This houses a stove valve's tapered brass plug and feeds a main jet and a pilot. Depths run along the plug's axis from the front panel.

- Plug: 14 mm head, 16 to 23 deep; then a cone, 14 to 10.5 mm at 51 deep. Gas tight.
- Igniter unit: flat joint 14.5 deep, M3 threads 15.5 mm either side.
- Supply pipe: 11.5 mm, crosswise, 17.75 below the axis, 44.5 deep, with a 6 mm hole. Its seal is 9.5 mm wide, 2 mm thick when squeezed. A clamp plate under the pipe has M3 screws 10 mm fore and aft.
- Main jet: M5, seated 14 mm along a line rising 25° rearward from 2 above the axis, 53 deep.
- Pilot: M5, seated 20 mm along a line rising 40° from 6.2 above, 35.5 deep. An M3 bracket screw sits 13.5 mm left on the same face.
- LPG at 2.94 kPa: 23 cm³/s to the main jet, and 6 more to the pilot while lighting.
- 200,000 a year.

Bosses in four directions would waste bar, and 200,000 a year pays for a die, so this is an aluminium A380 die casting. It parts along the plug's axis, with a slide to core the seat. Walls round the cone stay even, about 3.3 to 3.5 mm.

At the joint a lozenge flange, 3.5 mm thick, takes the two screws. Below, two posts straddle the pipe in an 11.8 mm notch. Their ends lie level with the pipe's far side, so the clamp plate stops on metal and the seal's squeeze is set by the casting. A 5.8 mm spigot enters the pipe's hole, keys the valve in place and centres the seal. Its 3.5 mm bore passes the 29 cm³/s of main jet and pilot together at 3.0 m/s.

The pilot boss has a side arm for the bracket screw, faced in the same plane. The cone is bored and lapped last, after the gas holes are drilled into it, so that no burr can score the plug.

The part in CadQuery (millimetres):

```python
"""Valve body."""

import cadquery as cq

LEAN = 25
M3_CLEAR = 3.4
SCREW_X = 15.5
HOUSING_H = 13.5
COVER_T = 1
BODY_AT, BODY_END, EAR_T, EAR_SPOT_D = HOUSING_H + COVER_T, 58, 3.5, 6.5
PLUG_AT, PLUG_L, PLUG_HEAD, PLUG_DS = 16, 35, 7, (14, 10.5)
PILOT_S = 19.5
PORT_S = 28.5
INLET_AT = PLUG_AT + PORT_S
INLET_D = 3.5
NOTCH_FLOOR = 10
SADDLE_PITCH = 20
GASKET_D = 9.5
GASKET_T = 2
PIPE_HOLE = 6
INLET_SPIGOT = (PIPE_HOLE - 0.2, 14)  # diameter, end: it centres the gasket and keys the valve in the pipe
PIPE_D = 11.5
PIPE_DOWN = NOTCH_FLOOR + GASKET_T + PIPE_D / 2
SADDLE_DOWN = PIPE_DOWN + PIPE_D / 2
PILOT_ANGLE = 40
JET_BOSS, PILOT_BOSS = (10, 14), (10, 20)  # diameter, length
BRACKET_SCREW_X = -13.5
JET_AXIS = cq.Location((0, 2, -53), (1, 0, 0), LEAN - 180)  # rises 25 degrees rearward from the plug's axis; level in the stove, whose front panel leans back
PILOT_AXIS = cq.Location((0, 6.2, -PLUG_AT - PILOT_S), (1, 0, 0), PILOT_ANGLE - 180)  # rises 40 degrees rearward, up to the burner
INLET_AXIS = cq.Location((0, 0, -INLET_AT), (1, 0, 0), 90)  # toward the pipe


def place(part, at):
    return cq.Workplane(obj=part.val().moved(at))


def spin(profile, at=cq.Location()):
    """Revolves (radius, height) points about the z axis of at."""
    return place(cq.Workplane("XZ").polyline(profile).close().revolve(360, (0, 0, 0), (0, 1, 0)), at)


def drill(body, d, depth, *places, point=True):
    """Holes along -z of each place; depth is that of the full diameter."""
    for at in places:
        body = body.cut(spin([(0, 0), (d / 2, 0), (d / 2, -depth), (0, -depth - 0.3 * d * point)], at))
    return body


def pair(x, y=0, z=0):
    return [cq.Location((-x, y, z)), cq.Location((x, y, z))]


def cone_r(s):
    """Radius of plug and seat, s from the plug's face; the taper is 1 in 8."""
    return (PLUG_DS[0] - (PLUG_DS[0] - PLUG_DS[1]) * (s - PLUG_HEAD) / (PLUG_L - PLUG_HEAD)) / 2


SEAT_END, POST_HALF, NOTCH_W = PLUG_AT + PLUG_L + 1, SADDLE_PITCH / 2 + 3.7, PIPE_D + 0.3
NOZZLE_THREAD, VALVE_STOCK = 8.5, 0.4
POST_HOLES = [(3, 8), (2.5, 10)]  # diameter and depth: the thread, then the drills
JET_HOLES = [(5, NOZZLE_THREAD), (4.2, 12.5)]
PILOT_HOLES = [*JET_HOLES, (3, 21.5)]
ARM_L, ARM_W, ARM_T = 4 - BRACKET_SCREW_X, 8, 6  # beside the pilot boss, for the bracket's screw


def valve_casting():
    """The valve body's outside, parted at x = 0, with stock on the faces that are machined; the pipe's notch is still solid here and is cut below."""
    stock = VALVE_STOCK
    ears = (
        cq.Workplane("XY")
        .polyline([(24, 0), (0, 14), (-24, 0), (0, -14)])
        .close()
        .extrude(-30)
        .edges(">X or <X")
        .fillet(4.5)
        .edges(">Y or <Y")
        .fillet(10)
    )
    body = spin([(0, stock - BODY_AT), (20, stock - BODY_AT), (20, -BODY_AT - EAR_T), (10.3, -BODY_AT - EAR_T - 1.2), (0, -BODY_AT - EAR_T - 1.2)]).intersect(ears)
    barrel = spin([(0, -BODY_AT - 1), (10.3, -BODY_AT - 1), (10.3, -PLUG_AT - PLUG_HEAD), (8.4, 0.6 - BODY_END), (0, -BODY_END)])
    body = body.union(barrel.edges(cq.selectors.RadiusNthSelector(0)).fillet(2))
    for axis, (d, length) in ((JET_AXIS, JET_BOSS), (PILOT_AXIS, PILOT_BOSS)):
        body = body.union(spin([(0, 0), (d / 2, 0), (d / 2, length + stock), (0, length + 2 * stock)], axis))
    arm = (
        cq.Workplane("ZY", origin=(0, 0, PILOT_BOSS[1] + 0.7 - ARM_T / 2))
        .placeSketch(cq.Sketch().rect(ARM_T, ARM_W).vertices().fillet(1))
        .extrude(ARM_L, taper=1)
    )
    body = body.union(place(arm, PILOT_AXIS))
    end = -SADDLE_DOWN - stock
    saddle = (
        cq.Workplane("YZ", origin=(0, 0, -INLET_AT))
        .polyline([(-3, POST_HALF - 1), (end, POST_HALF), (end, -POST_HALF), (-3, 1 - POST_HALF)])
        .close()
        .extrude(GASKET_D / 2 + 0.25, both=True, taper=2)
    )
    return body.union(saddle)


def valve_bore():
    """(radius, z) of the room for the plug."""
    head = PLUG_DS[0] / 2 + 0.3
    return [(head, -BODY_AT), (head, 1 - PLUG_AT - PLUG_HEAD), (cone_r(PLUG_HEAD), -PLUG_AT - PLUG_HEAD), (cone_r(PLUG_L + 1), -SEAT_END),
            (4.8, -SEAT_END), (4.6, -SEAT_END - 3), (0, -SEAT_END - 3)]


jet, pilot = JET_AXIS * cq.Location((0, 0, JET_BOSS[1])), PILOT_AXIS * cq.Location((0, 0, PILOT_BOSS[1]))
posts = [INLET_AXIS * cq.Location((0, s * SADDLE_PITCH / 2, SADDLE_DOWN)) for s in (-1, 1)]

body = valve_casting()
for at, d in (
    (cq.Location((0, 0, -BODY_AT)), 50),
    (jet, 12),
    *[(pilot * cq.Location((x, 0, 0)), 14) for x in (0, BRACKET_SCREW_X / 2, BRACKET_SCREW_X)],
    *[(post, 16) for post in posts],
):  # machined faces
    body = body.cut(spin([(0, 0), (d / 2, 0), (d / 2, 2), (0, 2)], at))
body = body.cut(spin([(0, -BODY_AT), *valve_bore()]))
body = drill(body, M3_CLEAR, 8, *pair(SCREW_X, 0, -BODY_AT))
body = drill(body, EAR_SPOT_D, 3, *pair(SCREW_X, 0, -BODY_AT - EAR_T), point=False)

spigot = cq.Workplane("XY", origin=(0, 0, NOTCH_FLOOR)).circle(INLET_SPIGOT[0] / 2).extrude(INLET_SPIGOT[1] - NOTCH_FLOOR)
notch = cq.Workplane("XY", origin=(0, 0, NOTCH_FLOOR)).box(20, NOTCH_W, 20, centered=(True, True, False)).cut(spigot)
body = body.cut(place(notch, INLET_AXIS))

body = drill(body, INLET_D, 10, INLET_AXIS * cq.Location((0, 0, INLET_SPIGOT[1])))
body = drill(body, 3, ARM_T, pilot * cq.Location((BRACKET_SCREW_X, 0, 0)))  # M3 through
for (tapped, *drilled), places in ((POST_HOLES, posts), (JET_HOLES, [jet]), (PILOT_HOLES, [pilot])):
    body = drill(body, *tapped, *places, point=False)
    for d, depth in drilled:
        body = drill(body, d, depth, *places)

result = body
```
